A truck's control cabinet needs a removable front that fitters can take off with hand tools and that lets cooling air through; 100 are built a year, for dry indoor use. It lies on two posts that reach from 370 to 430 mm on each side of the centreline and have M6 threads at 400 mm, at heights of 220, 560 and 900 mm above the floor; a deck lies below at 160 mm, and a cross member closes the front from 930 to 1,030 mm. A 92 mm fan with holes 82.5 mm apart hangs on its back, centred 200 mm to one side at a height of 300 mm, and the air should cross the whole cabinet before it leaves.

Air has to cross the cabinet, so the outlet lies diagonally opposite the fan: 200 mm to the other side and at a height of 850 mm, where warm air gathers. Each opening is a row of seven slots, 68 by 5 mm and 10 mm apart. They keep fingers out of the fan and leave 2,340 mm² for the air.

The panel is flat DC01 sheet of 3 mm. That is stiff enough to carry the fan without folded edges, so laser cutting is the only forming step, and it makes slots and holes in the same run. At about 15 kg one fitter can lift it off.

It measures 824 by 784 mm, stays 6 mm above the deck and laps the cross member by 20 mm, which closes the top edge. The bare bottom edge would leave a gap of 740 by 6 mm between the posts, or 4,440 mm², nearly twice the outlet, and much of the fan's air would pass there without crossing the cabinet. So the lower edge carries a push-on rubber edge seal for 3 mm sheet, 738 mm long to lie between the posts. Its bulb reaches 8 mm below the edge, and the deck squeezes it by 2 mm. The seal goes on after the powder coat, whose oven would spoil it, and comes off with the panel. It is bought, and the program below draws the sheet alone. The six screw holes are 7 mm, so that they find threads in welded posts. Powder coat protects the sheet.

The part in build123d (millimetres):

```python
"""Front panel, drawn lying flat: X runs across the truck from its centreline, Y is the height above the floor, and Z points out of the cabinet."""

from build123d import *

G3 = 3.04
CLEAR = {3: 3.4, 4: 4.5, 5: 5.5, 6: 6.6, 8: 9, 10: 11, 12: 13.5, 16: 18}  # ISO 273
SIDES = (-1, 1)  # near, far
BODY_Y = 430
TOP_Z = 930
DECK_Z = 160
PANEL_Y, PANEL_Z = 412, 950
PANEL_SCREW_Z = (220, 560, 900)
FAN_AT = (200, 300)
FAN_PITCH = 82.5
POST_W = 60
POST_Y = BODY_Y - POST_W / 2


def windows(d, points):
    with Locations(*points):
        Circle(d / 2, mode=Mode.SUBTRACT)


def span(u0, u1, v0, v1, r=0, mode=Mode.ADD):
    with Locations(((u0 + u1) / 2, (v0 + v1) / 2)):
        RectangleRounded(u1 - u0, v1 - v0, r, mode=mode) if r else Rectangle(u1 - u0, v1 - v0, mode=mode)


PANEL_SCREWS = [(s * POST_Y, z) for s in SIDES for z in PANEL_SCREW_Z]
FAN_SCREWS = [(FAN_AT[0] + a * FAN_PITCH / 2, FAN_AT[1] + b * FAN_PITCH / 2) for a in SIDES for b in SIDES]

with BuildPart() as part:
    with BuildSketch():
        span(-PANEL_Y, PANEL_Y, DECK_Z + 6, PANEL_Z, 5)  # a push-on edge seal closes the 6 mm above the deck
        windows(CLEAR[6] + 0.4, PANEL_SCREWS)
        windows(CLEAR[4], FAN_SCREWS)
        with Locations(FAN_AT, (-FAN_AT[0], TOP_Z - 80)):  # air inlet and outlet
            with GridLocations(0, 10, 1, 7):
                SlotOverall(68, 5, mode=Mode.SUBTRACT)
    extrude(amount=G3)

result = part.part
```
